A mower's tube cage is bolted to the front of its chassis, and the machine is hoisted by that cage. The same bracket holds the pin that stops the lift arm at full height.

Interfaces in mm, from the cage bolt's axis, which runs across the machine:
- Chassis front wall: 3 mm S235 sheet, 47 behind, with metal up to 25 above. The chassis side, 4 mm S235, runs back from it, 6 outboard of the bracket's outer face.
- Cage plate: lies flat on the bracket's outer face, with an M10 bolt that reaches 11 into it.
- Stop pin: 20 diameter, parallel to the bolt, 13.4 behind and 25.9 below.
- The arm hits the pin 36 inboard of the cage plate.
- A cage rail passes 18 above.

Loads: 1.8 kN upward at the bolt; 5 kN at the pin, upward and leaning 27 degrees to the rear. Outdoor use. Make 600 a year, two per machine.

The pin's load sets the thickness, because the arm strikes it to one side. With a 12 mm plate the arm pushes 30 mm from the plate's middle: 4.5 kN × 30 mm = 134 N m of twist. On a section about 68 high that is 3 × 134,000 / (68 × 12²) = 41 MPa of shear. The rearward 2.2 kN bends the plate with 67 N m, another 41 MPa. Together they make 82 MPa, which is comfortable for S235.

The same 12 mm holds the M10 thread directly, with all 11 mm of the bolt engaged, so no nut is needed behind it.

The lug is a flat laser-cut plate, tapped and welded to the wall along a 77 mm edge. It tapers toward the bolt. Its top edge is 15 mm above the bolt, 3 mm under the rail. The pin's 20.3 mm hole keeps at least 10 mm of metal round it. Hoisting adds little: 1.8 kN × 47 mm at the root is 7 MPa.

The wall behind the lug is too weak by itself. Even if its 3 mm sheet shares the 67 N m on both sides of the lug, it sees 6 × 67,000 / (2 × 77 × 3²) = 290 MPa, and S235 yields at 235. So the chassis designer is asked for a level 6 mm gusset behind each lug, 40 × 40, welded into the corner between the wall's back and the chassis side, 35 mm below the bolt. It takes the rearward 2.2 kN on a lever of 42 mm, 92 N m, at 6 × 92,000 / (6 × 40²) = 58 MPa.

The gusset passes that bending on to the chassis side, whose 4 mm sheet can't take it alone: over the lug's 77 mm it would see 6 × 92,000 / (77 × 4²) = 450 MPa. So the chassis designer is also asked for an S235 bar on each side, 15 high and 20 deep, welded along the side's outer face from the wall to the cross member 200 mm behind, with its middle 32 mm below the bolt. The bar by itself carries the 92 N m at 6 × 92,000 / (15 × 20²) = 92 MPa. The lug relies on both the gusset and the bar, and mustn't be put to use until the chassis has them. They belong to the chassis, so the model below has only the lug.

The model, in build123d:

```python
"""Cage lug, in side view: x rearward, y up, z across the machine, from the bolt's axis at mid-thickness.

The points among the constants are measured from the machine's own origin.
"""

import math
from build123d import *

WELD_GAP = 0.3


def polar(centre, radius, degrees):
    return (centre[0] + radius * math.cos(math.radians(degrees)), centre[1] + radius * math.sin(math.radians(degrees)))


def heading(a, b):
    return math.degrees(math.atan2(b[1] - a[1], b[0] - a[0]))


def toward(a, b, distance):
    return polar(a, distance, heading(a, b))


def less(a, b):
    return (a[0] - b[0], a[1] - b[1])


BODY_X = (-303, 565)
CAGE_BOLT = (-350, 353)
TAPPED_T = 12  # plates that are tapped M8 or M10
LIFT = (-262, 245)
LIFT_RANGE = (-7, 20)
CHEEK = [(-262, 275), (-564, 310), (-604, 235), (-525, 140), (-461, 148), (-445, 215), (-420, 228), (-330, 228), (-262, 215)]
LIFT_STOP_D = 20
LIFT_STOP_REACH = 100


def rounded(points, radii, close=False):
    """Edges through the points, each corner rounded by its radius."""
    points, knots = [Vector(p) for p in points], []
    for k, (p, radius) in enumerate(zip(points, radii)):
        if not radius or not close and k in (0, len(points) - 1):
            knots.append((p, None, p))
            continue
        back, on = (points[k - 1] - p).normalized(), (points[(k + 1) % len(points)] - p).normalized()
        half = math.radians(back.get_angle(on)) / 2
        reach = radius / math.tan(half)
        knots.append((p + back * reach, p + (back + on).normalized() * (radius / math.sin(half) - radius), p + on * reach))
    edges = []
    for k, (start, middle, end) in enumerate(knots):
        if middle is not None:
            edges.append(Edge.make_three_point_arc(start, middle, end))
        if close or k < len(knots) - 1:
            edges.append(Edge.make_line(end, knots[(k + 1) % len(knots)][0]))
    return edges


def polygon(points, radius=0):
    return Face(Wire(rounded(points, radius if isinstance(radius, list) else [radius] * len(points), close=True)))


def discs(diameter, points, mode=Mode.ADD):
    with Locations(*points):
        Circle(diameter / 2, mode=mode)


def holes(diameter, points=((0, 0),)):
    discs(diameter, points, Mode.SUBTRACT)


def lifted(point, degrees):
    return polar(LIFT, math.dist(LIFT, point), heading(LIFT, point) - degrees)


LIFT_STOP = lifted(polar(toward(*CHEEK[:2], LIFT_STOP_REACH), LIFT_STOP_D / 2 + 0.2, heading(*CHEEK[:2]) - 90), LIFT_RANGE[1])

root = BODY_X[0] - CAGE_BOLT[0]
with BuildPart() as lug:
    with BuildSketch():
        add(polygon([(root, -62), (root, 15), (-17, 15), (-8, -40)], [0, 0, 8, 8]))
        holes(10)
        holes(LIFT_STOP_D + WELD_GAP, [less(LIFT_STOP, CAGE_BOLT)])
    extrude(amount=TAPPED_T / 2, both=True)

result = lug.part
```
